- Job: carry the long edge of two removable deck covers, and stiffen the edge of the fixed deck beside them.
- Datum: vehicle centreline (y), its middle (x), floor (z).
- The fixed deck ends at y = 370 and the 12 mm covers at y = 368. Both have their underside at z = 618.
- Steel bulkheads stand at x = -965 and +965.
- The covers are held by M8 x 20 countersunk screws at x = ±150 and ±820, y = 350.
- Battery bolts pass below, up to z = 527.
- One person with tools, 1.5 kN, may stand anywhere on the edge.
- 24 a year.

A rolled angle gives a shelf and a stiffening rib in one bought section, so the only work is a saw cut and four threads. I take 60 x 60 x 8 mm in S355, 1,930 mm long to reach both bulkheads.

The flat leg has room to lap under the fixed deck for its weld and still reach under the covers. Its 8 mm takes the whole end of an M8 x 20 screw that has passed the 12 mm cover. The threads lie 40 mm from the angle's back and are tapped after welding.

With 1.5 kN at mid-span and no help from the deck, the moment is 1.5 x 1.93 / 4 = 0.72 kNm. On a section modulus of 6.9 cm³ that is 105 MPa. The upright leg ends at z = 558, 31 mm above the battery's bolts.

The model, in CadQuery:

```python
"""Stringer, drawn upside down: x as in the brief, y from the angle's back (y = 390 in the brief) toward the centreline, z down from the deck's underside (z = 618)."""

import cadquery as cq

COVER_SCREW_Y = 350
SHORT_COVER_SCREWS = (150, 820)
BULKHEAD_X = 965
ANGLE_W = 60
ANGLE_T = 8
ANGLE_Y = 390

STRINGER_SCREWS = [(way * x, ANGLE_Y - COVER_SCREW_Y) for way in (-1, 1) for x in SHORT_COVER_SCREWS]

angle = (
    cq.Workplane("YZ")
    .polyline([
        (0, 0),
        (ANGLE_W, 0),
        (ANGLE_W, ANGLE_T),
        (ANGLE_T, ANGLE_T),
        (ANGLE_T, ANGLE_W),
        (0, ANGLE_W),
    ])
    .close()
    .extrude(BULKHEAD_X, both=True)
)
screw_holes = cq.Workplane("XY").pushPoints(STRINGER_SCREWS).circle(8 / 2).extrude(ANGLE_T)

result = angle.cut(screw_holes)
```
